The rod joins an air gripper's piston to the driver that swings its jaws. Datum: the driver's seat, with the piston above.

- Driver: M5 thread 10 mm deep, with a 4.2 mm hole on through to its underside, 16 mm below the seat.
- Piston: seats at 22.5 mm; M5 thread right through its 10 mm height. Nothing may stand above it.
- The rod slides in an 8 mm bronze bore and through an 8 x 2 mm O-ring.
- Load: 320 N pull with up to 3.4 N m of bending at the driver, or 355 N push with up to 3.5 N m.
- The driver is fitted last. The rod can then be turned only from below, through the driver's hole.
- Oil mist and damp air. 800 a year.

The rod is 17-4 PH stainless, bought as bar already aged to a proof stress of at least 700 MPa. It does not rust where the seal runs. Stainless 303 turns more easily, but its socket would not bear the tightening of the driver's end. The running face is ground to 7.96 mm, 0.04 mm under the bronze bore. Each end has a 20° cone, and the lower one spares the O-ring when the rod is passed through it.

Each end has a shoulder and an M5 stud, so the clamped shoulder resists bending, not the thread alone. The studs are 9.6 mm at the piston and 8.6 mm at the driver, and both stay within their holes. A relief 3.9 mm across and 1.6 mm long lets each shoulder seat fully. At 2.2 N m the clamp force is about 2,200 N, or 184 MPa in that neck. That is enough at the piston, but full bending under pull would lift the driver's shoulder, which opens at about 2.7 N m, 0.7 N m short of the load. The driver's end is therefore tightened to 3 N m, not 2.2: a clamp force of about 3,000 N keeps that shoulder shut up to (3,000 - 320) N x 1.45 mm = 3.9 N m. Tightening then brings the neck to about 340 MPa, twist included. The key's socket is weaker, and decides the steel: 3 N m puts about 320 MPa of shear in the thin wall between its corners and the thread's root. Cold-drawn 303 with a proof stress of 400 MPa yields at about 230 MPa in shear; the aged 17-4 PH bears about 400 MPa.

The lower stud's tip has a 2.5 mm hexagon socket, 3 mm deep. Its key passes through the driver's 4.2 mm hole.

The part in OpenSCAD (millimetres):

```openscad
// Piston rod, 17-4 PH stainless aged to a proof stress of at least 700 MPa. Origin: the shoulder that seats on the driver.

$fn = 96;
eps = 0.01;

ROD_THREAD = [5, 0.8, 4.2, 5.6];  // M5, 2.2 N m at the piston and 3 N m at the driver, sealed and locked with anaerobic compound
DRILL_POINT = 140;
SEAL_LEAD_ANGLE = 20;  // cones that the O-rings pass
ROD_LEAD = 1;
ROD_LEAD_R = ROD_LEAD * tan(SEAL_LEAD_ANGLE);
BLOCK_H = 36;
END_WALL = 4;
BORE_DEPTH = BLOCK_H - END_WALL;
BUSHING_BORE_D = 8;
PISTON_H = 6.5;
BOSS_H = 3.5;
PISTON_Z = BORE_DEPTH - BOSS_H - PISTON_H;
ROD_D = BUSHING_BORE_D - 0.04;
PISTON_STUD = 9.6;
DRIVER_STUD = 8.6;
RELIEF_D = 3.9;
RELIEF_W = 1.6;
STUD_CHAMFER = 0.55;
SOCKET_AF = 2.5;
SOCKET_DEPTH = 3;
SOCKET_PILOT_DEPTH = 4;
ROD_L = PISTON_Z + 0.5;

// Length of a drill's point.
function point_length(d) = d / 2 / tan(DRILL_POINT / 2);

// Drilled upwards from the origin.
module drilled_hole(d, depth) {
    translate([0, 0, -eps])
        cylinder(d = d, h = depth + eps);
    translate([0, 0, depth])
        cylinder(r1 = d / 2, r2 = 0, h = point_length(d));
}

module shank() {
    r = ROD_D / 2;
    rotate_extrude()
        polygon([
            [0, 0], [r - ROD_LEAD_R, 0], [r, ROD_LEAD],
            [r, ROD_L - ROD_LEAD], [r - ROD_LEAD_R, ROD_L], [0, ROD_L]
        ]);
}

module stud(length) {
    r = ROD_THREAD[0] / 2;
    rotate_extrude()
        polygon([
            [0, -eps], [RELIEF_D / 2, -eps], [RELIEF_D / 2, RELIEF_W], [r, RELIEF_W],
            [r, length - STUD_CHAMFER], [r - STUD_CHAMFER, length], [0, length]
        ]);
}

// a key holds the rod while the piston is tightened, and later turns it into the driver
module socket() {
    rotate(180 / $fn)  // the bore's corners stay clear of the hexagon's flats
        drilled_hole(SOCKET_AF, SOCKET_PILOT_DEPTH);
    translate([0, 0, -2 * eps])
        cylinder(r = SOCKET_AF / 2 / cos(30), h = SOCKET_DEPTH + 2 * eps, $fn = 6);
}

difference() {
    union() {
        shank();
        translate([0, 0, ROD_L])
            stud(PISTON_STUD);
        rotate([180, 0, 0])
            stud(DRIVER_STUD);
    }
    translate([0, 0, -DRIVER_STUD])
        socket();
}
```
